Design the outer cover of a hot plate's insulated tray. It hides the insulation and carries the heated platen. Heights are from its lower edge, x and y from its centre.

- It drops over a pan of 363.2 x 283.2 x 40 mm with closed corners, level with it below. The pan has M5 threads 21 mm up: front x ±137, rear x ±88 and ±152.
- Its top face lies at 43 mm. A flat aluminium seat, 332 x 252 mm, sits there, with M3 threads at (±153, ±60) and (±90, ±113). The rim of the platen's well comes up underneath, and the screws enter from below.
- The platen's body, 250 x 180 mm with 5 mm corners, passes through, grows 0.7 mm a side and needs 2 mm of air when hot.
- Platen, well, seat and work weigh up to 70 N.
- An M4 earth stud goes in the rear wall at x -30, 21 mm up.
- It meets PGMEA vapour and isopropanol.
- Quantity: 500 a year.

I fold the cover from 1 mm 304, which resists the solvents uncoated. It measures 366 x 286 x 43 mm outside, so it clears the pan by 0.4 mm a side.

The corners stay open. The pan behind them is closed already, and a wall that is free at its ends can spring in by that 0.4 mm when its screws are tightened. Welded corners would resist this.

One millimetre is enough for the roof because the seat and the well's rim clamp it. Only a 17 mm strip between the seat's edge and the walls is left to bend. The side walls have no screws, so the front and rear strips carry the whole load: 70 x 17 / (664 x 1² / 6) = 11 MPa, with 664 mm as the seat's two long edges.

The window is 256 x 186 mm. That gives the platen 3 mm a side cold and 2.3 mm hot. Holes are 3.4 mm for the seat's screws, 5.5 mm for the wall screws and 4 mm for the earth stud. The cut edges are brushed, as hands meet them.

CAD program (FreeCAD, mm):

```python
"""Tray cover."""

import FreeCAD as App
import Part
from FreeCAD import Vector
import math

THIN = 1.0
CLEAR = {3: 3.4, 4: 4.5, 5: 5.5}  # ISO 273 clearance holes


def corners(x, y):
    return [(-x, -y), (x, -y), (-x, y), (x, y)]


def pair(pitch):
    return [(-pitch / 2, 0), (pitch / 2, 0)]


TRAY_W = 366
TRAY_D = 286
PAN_T = 2
WELL_H = 25
FLOOR_BOARD = 15
TRAY_SCREW_Z, FRONT_SCREWS = 21, pair(274)
SEAT_SCREWS = corners(153, 60) + corners(90, 113)
GROWTH_GAP = 3
BODY_W, BODY_D, BODY_R = 250, 180, 5
HINGES = pair(240)
HINGE_SCREWS = pair(64)
STRAP_X = -30
TRAY_H = PAN_T + FLOOR_BOARD + WELL_H + THIN
HINGE_HOLES = [(x + dx, 0) for x, _ in HINGES for dx, _ in HINGE_SCREWS]


def bent_line(width, height, radius):
    """Edges up one side, across the top and down the other, in the XZ plane."""
    x = width / 2
    m = radius * (1 - math.sqrt(0.5))  # from the sharp corner to the middle of the arc
    return [
        Part.LineSegment(Vector(x, 0, 0), Vector(x, 0, height - radius)).toShape(),
        Part.Arc(
            Vector(x, 0, height - radius),
            Vector(x - m, 0, height - m),
            Vector(x - radius, 0, height),
        ).toShape(),
        Part.LineSegment(Vector(x - radius, 0, height), Vector(radius - x, 0, height)).toShape(),
        Part.Arc(
            Vector(radius - x, 0, height),
            Vector(m - x, 0, height - m),
            Vector(-x, 0, height - radius),
        ).toShape(),
        Part.LineSegment(Vector(-x, 0, height - radius), Vector(-x, 0, 0)).toShape(),
    ]


def arch(t, width, height):
    """Section of a bent sheet, in the XZ plane."""
    x = width / 2
    outside = bent_line(width, height, 2 * t)
    inside = bent_line(width - 2 * t, height - t, t)
    left = Part.LineSegment(Vector(-x, 0, 0), Vector(t - x, 0, 0)).toShape()
    right = Part.LineSegment(Vector(x - t, 0, 0), Vector(x, 0, 0)).toShape()
    return Part.Face(Part.Wire(outside + [left] + inside[::-1] + [right]))


def platen_window(gap=GROWTH_GAP):
    w, d, h = BODY_W + 2 * gap, BODY_D + 2 * gap, 3 * THIN
    window = Part.makeBox(w, d, h, Vector(-w / 2, -d / 2, TRAY_H - 2 * THIN))
    upright = [e for e in window.Edges if e.BoundBox.ZLength > h / 2]
    return window.makeFillet(BODY_R + gap, upright)


def wall_hole(radius, x, y):
    """Cutter along Y through the front or rear wall, starting at y."""
    return Part.makeCylinder(radius, 3 * THIN, Vector(x, y, TRAY_SCREW_Z), Vector(0, 1, 0))


# the corners stay open
length = TRAY_W - 4 * THIN
front_rear = arch(THIN, TRAY_D, TRAY_H).translated(Vector(0, -length / 2, 0))
front_rear = front_rear.extrude(Vector(0, length, 0))
front_rear = front_rear.rotated(Vector(0, 0, 0), Vector(0, 0, 1), 90)

length = TRAY_D - 4 * THIN
sides = arch(THIN, TRAY_W, TRAY_H).translated(Vector(0, -length / 2, 0))
sides = sides.extrude(Vector(0, length, 0))

cover = front_rear.fuse(sides).removeSplitter()

cutters = [platen_window()]
for x, y in SEAT_SCREWS:
    cutters.append(Part.makeCylinder(CLEAR[3] / 2, 3 * THIN, Vector(x, y, TRAY_H - 2 * THIN)))

front = -TRAY_D / 2 - THIN
rear = TRAY_D / 2 - 2 * THIN
cutters += [wall_hole(CLEAR[5] / 2, x, front) for x, _ in FRONT_SCREWS]
cutters += [wall_hole(CLEAR[5] / 2, x, rear) for x, _ in HINGE_HOLES]
cutters.append(wall_hole(2, STRAP_X, rear))

result = cover.cut(cutters).removeSplitter()
Part.show(result)
```
